A hinged steel strap arches over a gas cylinder and is latched at its free end by an index plunger. I need the piece that carries the plunger on the strap: one a strap, two a fixture, 240 a year.

Datum: the plunger's axis, which lies along the cylinder. The strap is 45 mm wide and 4.8 mm thick. Its arch has an outer radius of 88.8 mm, with its centre 141 mm to the left and 8 mm below. From the arch's bottom a flat foot runs toward the plunger and ends 25 mm short of the axis, with its top 18.2 mm below. The bend between arch and foot has a 5 mm radius on your piece's side.

The plunger has an M12 × 1.5 thread, 20 mm long, and a thin lock nut. Its pin enters a fixed ear beside your piece. A clamping screw lifts the strap's crown with 2.3 kN, shared by its two ends. Your piece is welded to the strap.

The plunger pulls with 1.15 kN, 55 mm outside the arch. A piece that stood only on the foot would leave this to the strap's bend: 1,150 × 54.6 / 170 = 370 MPa, where mild steel yields at 235.

So the lug is also a gusset. It is welded on the foot and follows the arch up to 30° above its centre, where it ends in a 3 mm land. Standing on edge, it is about 50 mm high beside the bend, and the bend no longer flexes. How the bare arch above carries the load is still to be tested. By the same sum it would see 1,150 × 66.2 / 170 = 448 MPa where the lug ends and 1,150 × 141 / 170 = 954 MPa at the crown, and would yield. Only the plunger and the hinge can lower that, by keeping the strap's ends from drawing together. So one welded strap must hold the full 2.3 kN without a lasting bend before the rest are made.

I cut it by laser from 7.9 mm S235, which welds to the strap. That thickness gives the M12 × 1.5 thread five turns and leaves room on the plunger for its nut. The thread is tapped after welding, so heat cannot spoil it. Rounded corners keep the end round the plunger small.

CAD program (FreeCAD, mm):

```python
"""Catch lug."""

import math
import FreeCAD as App
import Part
from FreeCAD import Vector

T5 = 4.76
T8 = 7.94
STRAP_R = 84
STRAP_RISE = 15
STRAP_BEND = 5
STRAP_FOOT = 116
STRAP_PIVOT = (141, 23)
STRAP_EYE = 12
STRAP_GUSSET = (30, 3)  # a lug runs up the arch: degrees from level, and the land at its tip
PLUNGER_THREAD = (12, 1.5)


def sin(degrees):
    return math.sin(math.radians(degrees))


def cos(degrees):
    return math.cos(math.radians(degrees))


def polar(radius, degrees):
    return Vector(radius * cos(degrees), radius * sin(degrees), 0)


hole = PLUNGER_THREAD[0]

wall, centre, (angle, land) = STRAP_R + T5, Vector(-STRAP_PIVOT[0], STRAP_RISE - STRAP_PIVOT[1], 0), STRAP_GUSSET
toe, heel, base = centre.x + STRAP_FOOT, centre.x + wall + STRAP_BEND + 1, T5 - STRAP_PIVOT[1]
root, tip = (centre + polar(radius, angle) for radius in (wall, wall + land))
start = centre + polar(wall, 0)

sides = Part.makePolygon([
    start,
    Vector(heel, base, 0),
    Vector(toe, base, 0),
    Vector(STRAP_EYE, -STRAP_EYE, 0),
    Vector(STRAP_EYE, STRAP_EYE, 0),
    tip,
    root,
])
arch = Part.Arc(root, centre + polar(wall, angle / 2), start).toShape()
lug = Part.Face(Part.Wire(sides.Edges + [arch])).extrude(Vector(0, 0, T8))

# the two upright edges at the eye
corners = [
    e for e in lug.Edges
    if abs(e.CenterOfMass.x - STRAP_EYE) < 0.01 and abs(e.CenterOfMass.z - T8 / 2) < 0.01
]
lug = lug.makeFillet(10, corners)
lug = lug.cut(Part.makeCylinder(hole / 2, T8 + 2, Vector(0, 0, -1)))

result = lug
Part.show(result)
```
